The shaft of a servo motor carries the rotor and is itself the output. Stations run back from the motor's mounting face; minus is in front.

- Output: plain, 14 k6, from −30 to 0, with an M5 centre thread to DIN 332 DS.
- Lip seal for 15 mm, between 1.5 and 8.5, at up to 7,500 rpm.
- Bearing 6203 (bore 17), from 11 to 23, locates the shaft both ways. It is already in its housing when the shaft comes in from behind.
- Rotor pack: bore 20 H7, in its end plates 20 JS6, from 40 to 128, shrunk on from behind.
- Bearing 6201 (bore 12), from 176 to 186, pushed forwards with up to 115 N.
- Resolver rotor: bore 10, from 192.15 to 208.15, with a 3 mm keyway, to be clamped endwise.
- Loads: 500 N sideways at −15, 100 N axially, 11.3 N m.
- 10,000 a year.

The parts go on from two ends, so the diameters step down both ways from a 23 mm collar between the front bearing and the rotor. The collar's front face locates the bearing, and a circlip groove at 11 holds it from the other side. Behind the collar follow 20.04 mm for the shrunk rotor, 17, 12.01 for the floating bearing and 9.98 for the resolver.

The side load bends the shaft most at the end of the 15 mm seal track, at 8.7. There 500 N × 23.7 mm gives 36 MPa, so plain C45 is ample. C45 also takes induction hardening, which the lip's track needs.

I turn it from bar and grind the seats between centres. Corner radii of 0.4 mm are smaller than the bearings' own edges, so these seat squarely on the shoulders.

The rear end stops 0.5 mm short of the rear face of the resolver's rotor, so an M4 screw and washer clamp the rotor and not the shaft. Its keyway is 10 mm long and 1.8 mm deep.

The model, in FreeCAD:

```python
"""Shaft."""

import math
import FreeCAD as App
import Part
from FreeCAD import Vector

NOSE = 0.4  # left in turned inside corners
LEAD = 0.5  # lead-in chamfers
PRESS = 0.04  # interference of the rotor's shrink fits, on the diameter
BEARING_PRESS = 0.01
PITCH = {3: 0.5, 4: 0.7, 5: 0.8}
WALL_T = 4.4
END_D, END_L, END_CHAMFER = 14, 30, 1
CENTRE_THREAD, CENTRE_MOUTH, CENTRE_BORE, CENTRE_STEP, CENTRE_TAP, CENTRE_DRILL = 5, 8.1, 5.3, 4, 12.5, 17
SEAL = (15, 28, 7)  # DIN 3760: shaft, bore, width
FRONT_BEARING = (17, 40, 12, 24.4)  # 6203: bore, outside, width, inner ring's outside
REAR_BEARING = (12, 32, 10, 18.4)  # 6201
FRONT_BEARING_AT, REAR_BEARING_AT = 11, 176
COLLAR_D, SEAT_D, TAIL_D, TAIL_MOUTH = 23, 20, 17, 5.3
KEY_W = 3
KEY_L = 10
KEY_SINK = 1.8
KEY_GRIP = 0.02
SHAFT_CLIP = dict(t=1, groove=16.2, slot=1.1, edge=1.2, lug=3.8, b=2.3, hole=1.7, wide=3.4, gap=3.3)  # DIN 471 17 x 1
WAVE_H = 1.6
STACK_AT, SHEETS, SHEET_T = 44, 160, 0.5
STACK_L = SHEETS * SHEET_T
END_PLATE_T = 4
RESOLVER_L = 16
RESOLVER_BORE = 10
RESOLVER_AT = REAR_BEARING_AT + REAR_BEARING[2] + WAVE_H + WALL_T
RESOLVER_SET = 0.15  # its rotor is set back by this: the bearings' seating and the housing's warmth bring it forward
RESOLVER_SHOULDER = RESOLVER_AT + RESOLVER_SET
SHAFT_END = RESOLVER_SHOULDER + RESOLVER_L - 0.5
RESOLVER_PIN_D = RESOLVER_BORE - 0.02
TAIL_TAP = 10


def lean(height, angle):
    return height * math.tan(math.radians(angle))


def section(points):
    """A closed face in the XZ plane through (x, z) or (x, z, corner radius)."""
    corners = [Vector(p[0], 0, p[1]) for p in points]
    bends = []
    for i, p in enumerate(points):
        corner = corners[i]
        if len(p) == 2:
            bends.append((corner,))
            continue
        radius = p[2]
        a = (corners[i - 1] - corner).normalize()
        b = (corners[(i + 1) % len(corners)] - corner).normalize()
        half = a.getAngle(b) / 2
        reach = radius / math.tan(half)
        middle = corner + (a + b).normalize() * (radius / math.sin(half) - radius)
        bends.append((corner + a * reach, middle, corner + b * reach))
    edges = []
    for bend, following in zip(bends, bends[1:] + bends[:1]):
        if len(bend) == 3:
            edges.append(Part.Arc(*bend).toShape())
        edges.append(Part.LineSegment(bend[-1], following[0]).toShape())
    return Part.Face(Part.Wire(edges))


def turned(points):
    """The section through the points, revolved about Z."""
    return Part.makeSolid(section(points).revolve(Vector(0, 0, 0), Vector(0, 0, 1), 360))


def ring(bore, outside, z0, z1):
    """A plain ring."""
    a, b = bore / 2, outside / 2
    return turned([(a, z0), (b, z0), (b, z1), (a, z1)])


def drill_depth(d, tap_depth):
    return tap_depth + 1.5 * PITCH[d] + 0.05


def tapped(d, depth):
    """A blind tapped hole down from z = 0."""
    core, floor = (d - PITCH[d]) / 2, drill_depth(d, depth)
    return turned([(0, 0), (d / 2, 0), (d / 2, -depth), (core, -depth), (core, -floor), (0, -floor - lean(core, 20))])


BORE_CLIP_AT = FRONT_BEARING_AT + FRONT_BEARING[2]
SHAFT_CLIP_GROOVE = (SHAFT_CLIP["groove"], FRONT_BEARING_AT - SHAFT_CLIP["slot"], FRONT_BEARING_AT)
TRACK_END = SHAFT_CLIP_GROOVE[1] - SHAFT_CLIP["edge"]
ROTOR_FROM, ROTOR_TO = STACK_AT - END_PLATE_T, STACK_AT + STACK_L + END_PLATE_T
KEY_SEAT = Vector(0, RESOLVER_BORE / 2 - KEY_SINK, RESOLVER_SHOULDER + RESOLVER_L / 2)
FRONT_SEAT_D, REAR_SEAT_D, ROTOR_SEAT_D = FRONT_BEARING[0] + BEARING_PRESS, REAR_BEARING[0] + BEARING_PRESS, SEAT_D + PRESS


def shaft_front():
    """From the output end to the collar."""
    end, track, seat, collar = END_D / 2, SEAL[0] / 2, FRONT_SEAT_D / 2, COLLAR_D / 2
    return [(end - END_CHAMFER, -END_L), (end, END_CHAMFER - END_L), (end, 0), (track, 1), (track, TRACK_END, NOSE), (seat - 0.3, TRACK_END),
            (seat, TRACK_END + 0.3), (seat, BORE_CLIP_AT, NOSE), (collar - LEAD, BORE_CLIP_AT), (collar, BORE_CLIP_AT + LEAD), (collar, ROTOR_FROM)]


def shaft_back():
    """From the resolver's end to the collar."""
    pin, bearing, tail, seat = RESOLVER_PIN_D / 2, REAR_SEAT_D / 2, TAIL_D / 2, ROTOR_SEAT_D / 2
    relief, seat_end = REAR_BEARING[0] / 2 - 0.15, REAR_BEARING_AT + REAR_BEARING[2]
    return [(pin - LEAD, SHAFT_END), (pin, SHAFT_END - LEAD), (pin, RESOLVER_SHOULDER, NOSE), (relief, RESOLVER_SHOULDER), (relief, seat_end + 1), (bearing, seat_end),
            (bearing, REAR_BEARING_AT, NOSE), (tail - LEAD, REAR_BEARING_AT), (tail, REAR_BEARING_AT - LEAD), (tail, ROTOR_TO + 3), (seat, ROTOR_TO),
            (seat, ROTOR_FROM, NOSE), (COLLAR_D / 2, ROTOR_FROM)]


def key_slot():
    """The round-ended keyway, up from its floor."""
    w, end = (KEY_W - KEY_GRIP) / 2, KEY_L / 2
    s = end - w
    a, b = KEY_SEAT + Vector(w, 0, s), KEY_SEAT + Vector(w, 0, -s)
    c, d = KEY_SEAT + Vector(-w, 0, -s), KEY_SEAT + Vector(-w, 0, s)
    edges = [
        Part.LineSegment(a, b).toShape(),
        Part.Arc(b, KEY_SEAT + Vector(0, 0, -end), c).toShape(),
        Part.LineSegment(c, d).toShape(),
        Part.Arc(d, KEY_SEAT + Vector(0, 0, end), a).toShape(),
    ]
    return Part.Face(Part.Wire(edges)).extrude(Vector(0, KEY_W, 0))


core, cone = (CENTRE_THREAD - PITCH[CENTRE_THREAD]) / 2, (CENTRE_MOUTH - CENTRE_BORE) / 2 / math.tan(math.radians(30))
shaft = turned([(0, -END_L), *shaft_front(), *reversed(shaft_back()[:-1]), (0, SHAFT_END)])
floor, z0, z1 = SHAFT_CLIP_GROOVE
shaft = shaft.cut(ring(floor, COLLAR_D, z0, z1))
centre = [(0, 0), (CENTRE_MOUTH / 2, 0), (CENTRE_BORE / 2, cone), (CENTRE_BORE / 2, CENTRE_STEP), (CENTRE_THREAD / 2, CENTRE_STEP + 0.05), (CENTRE_THREAD / 2, CENTRE_TAP),
          (core, CENTRE_TAP), (core, CENTRE_DRILL), (0, CENTRE_DRILL + lean(core, 20))]
shaft = shaft.cut(turned([(r, depth - END_L) for r, depth in centre]))
shaft = shaft.cut(tapped(4, TAIL_TAP).translated(Vector(0, 0, SHAFT_END)))
shaft = shaft.cut(turned([(0, SHAFT_END), (TAIL_MOUTH / 2, SHAFT_END), (0, SHAFT_END - TAIL_MOUTH / 2 / math.tan(math.radians(30)))]))
shaft = shaft.cut(key_slot())

result = shaft
Part.show(result)
```
